This part holds an underwater motor's stator and bearings and bolts by four M4 screws on a 25 mm square to a flat plate, with an opening for the shaft's collar, which is 18 mm across and turns 7 mm proud of the face. Heights are from that mounting face, angles from +x: a 22 x 7 mm bearing lies flush in the face, two 16 x 5 mm bearings end at 56.5; the stator, bore 20 with a flat 9.45 from the axis at -48°, spans 18.8 to 49.75; a lead carrier, 43.2 across with a 20.4 bore and a flat 9.5 from the axis, also at -48°, stands at 9 and bears the stator, its 13.4 x 4.4 spout pointing down 17.7 from the axis at 180°; there a terminal board, 13.8 wide and 1.6 thick, lies at 5.8 to 7.4, from 15 outward, with its wires leaving sideways; and a turning can, bore 46.5 and outside 50, starts at 11.3, has a resin lining inside it from 16 up, and must keep out coarse sand. It takes 100 N axially either way and 1.7 N m, in sea water; 3,000 a year.

Plate and tube are one piece of 6061-T6, turned from bar, so the bearing seats and the stator seat share an axis. Anodising protects it from sea water.

The tube is 19.95 mm across, which leaves a glue line in the stator, and its flat at 9.4 mm takes the torque. Its 14 mm bore leaves a step that the small bearings touch on 32 mm², inside their chamfers; 100 N puts about 3 MPa on it. Round those bearings the nose is 18.4 mm across, with a 1.2 mm wall.

A 43.6 mm well takes the carrier. Its outer wall rises to 15 mm as a lip 46 mm across, which leaves 0.25 mm inside the can against sand.

The pocket for the board is milled 14.2 mm wide and 7.4 mm deep, open to the rim for the wires, with a slot through to the well for the spout. The M4 holes end at 8.2 mm with their drill points, 0.8 mm short of the well.

The part in OpenSCAD (millimetres):

```openscad
// Base.

$fn = 192;

BODY_D = 50;
EDGE = 0.2;  // broken edges
LEAD_IN = 0.3;
MAIN_D = 22;
MAIN_W = 7;
TUBE_BEARING_D = 16;
TUBE_BEARING_W = 5;
TUBE_BEARINGS = 2;  // a pair at the propeller end
SEAT_PLAY = 0.02;  // G7 seats with retaining compound: the rings keep their clearance, and the bare seats stay dry
BASE_T = 10.8;
BASE_CHAMFER = 2.8;
MOUNT_SQUARE = 25;  // four M4 for the vehicle's plate
M4 = 4;
M4_CORE = 3.3;
SINK_D = 4.9;  // at the mouth of every M4 hole
MOUNT_THREAD = 6;
MOUNT_DRILL = 7.2;
DRILL_POINT = 118;
POCKET_W = 14.2;
POCKET_DEPTH = 7.4;
POCKET_BACK = 14.8;
POCKET_R = 3.2;
LEAD_SLOT_L = 13.6;  // under the board, for the lead carrier's spout
LEAD_SLOT_W = 4.6;
LIP_D = 46;  // the water's way in, 0.25 wide inside the can's mouth: no grain that passes it can wedge in the 0.4 water gap between stator and rotor
LIP_TOP = 15;
WELL_D = 43.6;  // holds the lead carrier and the foot of the potting
WELL_FLOOR = 9;
ROOT_D = 20.2;  // the tube inside the well
TUBE_D = 19.95;  // 0.05 of glue line in the stack
TUBE_BORE = 14;
TUBE_TOP = 56.5;
TUBE_FLAT = 9.4;  // from the axis; clocks stack and lead carrier and carries the torque
NOSE_D = 18.4;  // inside the flat: an even wall round the 688s, and a lead-in for the stack
NOSE_CONE = 2;
MAIN_RELIEF_D = 19;  // keeps the step off the shield
MAIN_RELIEF = 0.5;
MAIN_SEAT_D = MAIN_D + SEAT_PLAY;
TUBE_SEAT_D = TUBE_BEARING_D + SEAT_PLAY;
TUBE_SEAT = TUBE_TOP - TUBE_BEARINGS * TUBE_BEARING_W;
SPLICE_ANGLE = 48;
STATOR_CLOCK = -SPLICE_ANGLE;  // where the tube's flat faces, from +x
JOINT_X = -17.7;

eps = 0.01;

// A countersunk blind M4 hole with its drill point, from z = 0 upward.
module blind_thread(thread, drill) {
    point = M4_CORE / 2 / tan(DRILL_POINT / 2);
    rotate_extrude()
        polygon([
            [0, -eps],
            [SINK_D / 2 + eps, -eps],
            [M4 / 2, (SINK_D - M4) / 2],
            [M4 / 2, thread],
            [M4_CORE / 2, thread],
            [M4_CORE / 2, drill],
            [0, drill + point]
        ]);
}

module body() {
    r = BODY_D / 2;
    rotate_extrude()
        polygon([
            [MAIN_SEAT_D / 2 + LEAD_IN, 0],
            [r - BASE_CHAMFER, 0],
            [r, BASE_CHAMFER],
            [r, BASE_T - EDGE],
            [r - EDGE, BASE_T],
            [LIP_D / 2, BASE_T],
            [LIP_D / 2, LIP_TOP - LEAD_IN],
            [LIP_D / 2 - LEAD_IN, LIP_TOP],
            [WELL_D / 2, LIP_TOP],
            [WELL_D / 2, WELL_FLOOR],
            [ROOT_D / 2, WELL_FLOOR],
            [ROOT_D / 2, LIP_TOP],
            [TUBE_D / 2, LIP_TOP + LEAD_IN],
            [TUBE_D / 2, TUBE_SEAT - NOSE_CONE],
            [NOSE_D / 2, TUBE_SEAT],
            [NOSE_D / 2, TUBE_TOP - LEAD_IN],
            [NOSE_D / 2 - LEAD_IN, TUBE_TOP],
            [TUBE_SEAT_D / 2 + LEAD_IN, TUBE_TOP],
            [TUBE_SEAT_D / 2, TUBE_TOP - LEAD_IN],
            [TUBE_SEAT_D / 2, TUBE_SEAT],
            [TUBE_BORE / 2, TUBE_SEAT],
            [TUBE_BORE / 2, MAIN_W + MAIN_RELIEF],
            [MAIN_RELIEF_D / 2, MAIN_W + MAIN_RELIEF],
            [MAIN_RELIEF_D / 2, MAIN_W],
            [MAIN_SEAT_D / 2, MAIN_W],
            [MAIN_SEAT_D / 2, LEAD_IN]
        ]);
}

// Terminal pocket, open to the face and the rim
module pocket() {
    length = BODY_D / 2;
    translate([-POCKET_BACK - length, -POCKET_W / 2, -eps])
        linear_extrude(POCKET_DEPTH + eps)
            offset(r = POCKET_R) offset(delta = -POCKET_R)
                square([length, POCKET_W]);
}

module lead_slot() {
    translate([JOINT_X, 0, -eps])
        linear_extrude(WELL_FLOOR + 2 * eps)
            hull()
                for (side = [-1, 1])
                    translate([0, side * (LEAD_SLOT_L - LEAD_SLOT_W) / 2])
                        circle(d = LEAD_SLOT_W);
}

module tube_flat() {
    rotate([0, 0, STATOR_CLOCK])
        translate([TUBE_FLAT, -TUBE_D / 2, WELL_FLOOR])
            cube([ROOT_D / 2 - TUBE_FLAT + EDGE, TUBE_D, TUBE_SEAT - WELL_FLOOR]);
}

// Mounting plate and stator tube in one, with a bearing seat at each end.
module base() {
    difference() {
        body();
        pocket();
        lead_slot();
        for (x = [-1, 1], y = [-1, 1])
            translate([x * MOUNT_SQUARE / 2, y * MOUNT_SQUARE / 2, 0])
                blind_thread(MOUNT_THREAD, MOUNT_DRILL);
        tube_flat();
    }
}

base();
```
